The dirt basket of a pool robot needs a cover that the owner opens with one hand. Datum: the middle of the basket's front wall at rim height; y aft, z up. The basket is 208 x 69 mm outside with 2 mm walls. Hinge pins of 3 mm lie at y = -2, z = 4, in forks that are open from x = 96.2 to 101 mm on each side. Ledges at z = 0 reach forward to y = -12, to stop the cover at about 100 degrees. The basket's bail, folded forward, has its bar at y = -20.8 to -12.3, z = 0 to 8, and its ears from x = 104.4 mm outward. Behind the basket its 2 mm rim has a slot, 17 mm wide, from y = 70.4 to 74.2. With clogged filters the water pushes the cover up with about 5 kPa, some 70 N. The robot's lid then holds it down by ribs at z = 10.3, one along the middle and one near each rear corner. Two foam floats also hang from the lid, down to z = 3.5, over x = 6 to 90 mm on each side and y = 10 to 56. Over the slot, 16 mm of height are free. 60,000 are needed a year.

The 70 N must go into the lid, not into hinge and clip. The 2 mm plate therefore carries a frame of ribs round the floats, up to z = 10, which meet the lid's ribs after 0.3 mm. Two run across and one along each side, so the plate is stiff where it is held. A little of the load stays in hinge and clip all the same, as their play of 0.13 and 0.2 mm is used up first. No lid rib stands over the front corners: a quarter of the 70 N reaches each side, and about a third of that its pin, some 6 N or 0.5 MPa in the knuckle's hole. The clip gives by the last 0.1 mm and takes about 2 N. Both bear that easily.

Polypropylene suits a clip that bends at every emptying, and it takes chlorinated water. The clip is a hairpin 16 mm wide, with a leaf 1.5 mm thick that drops through the slot and catches 0.8 mm under the rim. Pinched, it lets go, and it is then the grip for lifting.

A lip 3.5 mm deep finds the basket's inside with 0.3 mm of play. The knuckles are 4.2 mm wide in the 4.8 mm forks, with 3.25 mm holes so that they turn freely on the pins. Their tails meet the ledges at 100 degrees, so the cover stays open. Two slides form the knuckles' holes; the rest draws straight.

CAD program (CadQuery, mm):

```python
"""Basket cover, closed. The axes are the brief's, but its datum lies here at (0, 72, 176)."""

import math
import cadquery as cq

DRAFT, FINE_DRAFT, SHUT_OFF = 1.0, 0.6, 3.5
BASKET_HALF = 104
BASKET_FRONT = 72
BASKET_REAR = 141
BASKET_TOP = 176
BASKET_WALL = 2
BASKET_PIN_Y, BASKET_PIN_Z, BASKET_OPEN, BASKET_STOP, FORK = 70, 180, 100, 8, (91.7, 96.2, 101, BASKET_HALF)
PIN_PLAY_HOLE = 3.25
COVER_RIB_X, COVER_RIB_Y, COVER_RIB_TOP = 98.6, (76.5, 131), 186
CLIP_HALF = 8
CLIP_Y = 144.5
CLIP_TOP = 189.5


def basket_plan(inset):
    """The basket's rounded plan, centred and moved inward by inset."""
    return (
        cq.Sketch()
        .rect(2 * (BASKET_HALF - inset), BASKET_REAR - BASKET_FRONT - 2 * inset)
        .vertices()
        .fillet(8 - inset)
    )


CLIP_CATCH, CLIP_THICK = BASKET_TOP - BASKET_WALL - 0.2, 1.5

y, z, top, (inner, outer) = BASKET_PIN_Y, BASKET_PIN_Z, BASKET_TOP + BASKET_WALL, (FORK[1] + 0.3, FORK[2] - 0.3)

cover = (
    cq.Workplane("XY", origin=(0, y + 4.2, BASKET_TOP))
    .box(2 * BASKET_HALF, BASKET_REAR - y - 4.2, BASKET_WALL, centered=(True, False, False))
    .edges("|Z and >Y")
    .fillet(6)
)
cover = cover.union(
    cq.Workplane("XY", origin=(0, y + 2, BASKET_TOP))
    .box(2 * FORK[0], 8, BASKET_WALL, centered=(True, False, False))
)

# A lip inside the basket's rim, and ribs on which the lid bears
rim = cq.Workplane("XY", origin=(0, (BASKET_FRONT + BASKET_REAR) / 2, BASKET_TOP))
lip = (
    rim.placeSketch(basket_plan(BASKET_WALL + 0.3))
    .extrude(-3.5, taper=6)
    .cut(rim.placeSketch(basket_plan(BASKET_WALL + 2)).extrude(-3.5, combine=False, taper=-DRAFT))
)
cross_ribs = (
    cq.Workplane("XY", origin=(0, 0, top - 1))
    .pushPoints([(0, rib) for rib in COVER_RIB_Y])
    .rect(2 * COVER_RIB_X, 1.8)
    .extrude(COVER_RIB_TOP - top + 1, taper=DRAFT)
)
side_ribs = (
    cq.Workplane("XY", origin=(0, (y + 2.5 + BASKET_REAR - 4) / 2, top - 1))
    .pushPoints([(-COVER_RIB_X, 0), (COVER_RIB_X, 0)])
    .rect(2.6, BASKET_REAR - 4 - y - 2.5)
    .extrude(COVER_RIB_TOP - top + 1, taper=DRAFT)
)
cover = cover.union(lip).union(cross_ribs).union(side_ribs)

# The clip at the free edge: pinched, it lets go and is the cover's grip
back, catch = CLIP_Y + CLIP_THICK, CLIP_CATCH
clip = (
    cq.Workplane("YZ", origin=(-CLIP_HALF - 1, 0, 0))
    .polyline([
        (BASKET_REAR - 1.8, top - 1),
        (BASKET_REAR - 1.6, CLIP_TOP),
        (back - 0.2, CLIP_TOP),
        (back, catch),
        (back + 1, catch),
        (back + 1, catch - 0.6),
        (back - 0.4, catch - 3),
        (CLIP_Y, catch - 3),
        (CLIP_Y - 0.2, CLIP_TOP - 1.5),
        (BASKET_REAR + 0.1, CLIP_TOP - 1.5),
        (BASKET_REAR - 0.05, top - 1),
    ])
    .close()
    .extrude(2 * (CLIP_HALF + 1))
    .edges("|X")
    .edges(">>Z[-2]")
    .fillet(1.5)
    .edges("|X and >Z")
    .fillet(3)
)
clip_sides = (
    cq.Workplane("XY", origin=(0, CLIP_Y, BASKET_TOP))
    .rect(2 * CLIP_HALF, 20)
    .extrude(CLIP_TOP + 1 - BASKET_TOP, taper=SHUT_OFF)
    .union(
        cq.Workplane("XY", origin=(0, CLIP_Y, BASKET_TOP))
        .rect(2 * CLIP_HALF, 20)
        .extrude(catch - 4 - BASKET_TOP, taper=FINE_DRAFT)
    )
)
cover = cover.union(clip.intersect(clip_sides))

# Knuckles, whose tails meet the basket's ledges when the cover stands open
c, s = math.cos(math.radians(BASKET_OPEN)), math.sin(math.radians(BASKET_OPEN))
tip = [
    (y + u * c + v * s, z - u * s + v * c)
    for u, v in (
        (-BASKET_STOP + 1, BASKET_TOP - z),
        (-BASKET_STOP - 1, BASKET_TOP - z),
        (-BASKET_STOP - 1, -0.5),
    )
]
heel = (y - 3.3, BASKET_TOP + 0.3)
profile = (
    cq.Sketch()
    .polygon([heel, *tip, (y + 5, COVER_RIB_TOP - 0.5), (y + 8, top - 0.5), (y + 8, BASKET_TOP + 0.3), heel])
    .vertices("<X")
    .fillet(3.2)
)
knuckle = (
    cq.Workplane("YZ", origin=(inner, 0, 0))
    .placeSketch(profile)
    .extrude(outer - inner, taper=0.5)
    .intersect(
        cq.Workplane("XY", origin=((inner + outer) / 2, 100, BASKET_TOP))
        .rect(outer - inner, 200)
        .extrude(200 - BASKET_TOP, taper=FINE_DRAFT)
    )
)
cover = cover.union(knuckle).union(knuckle.mirror("YZ"))
cover = cover.cut(
    cq.Workplane("YZ", origin=(-outer - 1, y, z))
    .circle(PIN_PLAY_HOLE / 2)
    .extrude(2 * (outer + 1))
)

result = cover
```
